Four of these parts form the hidden mast that carries the arms, tray and head of a serving robot with a wide skirt and a narrow waist. Measured up from the shoulder of its steel foot, whose plug is 16.6 mm across and 14 long, each post passes 24 mm holes in two decks at 118 to 122 and 252 to 256 mm, then a 20.4 mm hole in a level ring at 799 to 803 mm, and ends under a flat plate at 940 mm. At the ring and above, its axis lies 64 mm further in than at the foot, both sideways and lengthwise. The mast is lowered through the decks in one piece. A person may push the shoulders sideways with 100 N, shared by the four; the need is 1,200 a year.

Plug and ring ask for a tube of about 20 mm outside and 17 inside, so I take 20 x 1.5 mm in mild steel. It bends and welds easily to the foot, ring and plate.

The two 64 mm offsets combine to 90.5 mm on the diagonal. Both bends can then lie in one plane, and all four posts are the same piece, turned to its corner.

The lower leg stays straight to a knee at 280 mm. Its bend begins above the upper deck, so the post drops through both decks with 2 mm all round. From there it leans in by 14 degrees and is upright again from about 650 mm, well before the ring. The bend radius is 60 mm, three diameters, which a thin tube takes without buckling.

Each post bears 25 N sideways. Held at foot and ring, 800 mm apart, it bends with about 25 x 400 / 375 mm³ = 27 MPa, and the mast's tipping adds a few MPa along the tube.

The model, in FreeCAD:

```python
"""Mast post. Heights count from the floor, so the shoulder of the foot lies at z = 110; x = 0 is the axis of the post's upper end."""

import math
import FreeCAD as App
import Part
from FreeCAD import Vector

PLATE_T = 8
PLATE_Z = 90
PLATE_TOP = PLATE_Z + PLATE_T
TUBE_D = 20
TUBE_WALL = 1.5
POST_SPLAY = 64
POST_LEAN = 14
POST_KNEE_Z = 390
POST_BEND_R = 60
FOOT_T = 12
CORE_Z = 1084
BAR = (154, 56, 8)
MAST_CAP_T = 6
BAR_Z = CORE_Z - BAR[1] / 2
POST_END_Z = BAR_Z - MAST_CAP_T
POST_OFFSET = POST_SPLAY * math.sqrt(2)
POST_PATH = [Vector(POST_OFFSET, 0, PLATE_TOP + FOOT_T), Vector(POST_OFFSET, 0, POST_KNEE_Z), Vector(0, 0, POST_KNEE_Z + POST_OFFSET / math.tan(math.radians(POST_LEAN))), Vector(0, 0, POST_END_Z)]

# Both bends turn by the lean; each starts and ends this far from its corner
lean = math.radians(POST_LEAN)
setback = POST_BEND_R * math.tan(lean / 2)
lower_centre = POST_PATH[1] + Vector(-POST_BEND_R, 0, -setback)
upper_centre = POST_PATH[2] + Vector(POST_BEND_R, 0, setback)


def bend_radius(angle):
    return Vector(POST_BEND_R * math.cos(angle), 0, POST_BEND_R * math.sin(angle))


lower_bend = [lower_centre + bend_radius(a) for a in (0, lean / 2, lean)]
upper_bend = [upper_centre - bend_radius(a) for a in (lean, lean / 2, 0)]

path = Part.Wire([
    Part.LineSegment(POST_PATH[0], lower_bend[0]).toShape(),
    Part.Arc(*lower_bend).toShape(),
    Part.LineSegment(lower_bend[2], upper_bend[0]).toShape(),
    Part.Arc(*upper_bend).toShape(),
    Part.LineSegment(upper_bend[2], POST_PATH[3]).toShape(),
])


def sweep_circle(radius):
    profile = Part.Wire([Part.makeCircle(radius, POST_PATH[0])])
    return path.makePipeShell([profile], True, False)


post = sweep_circle(TUBE_D / 2).cut(sweep_circle(TUBE_D / 2 - TUBE_WALL))

result = post
Part.show(result)
```
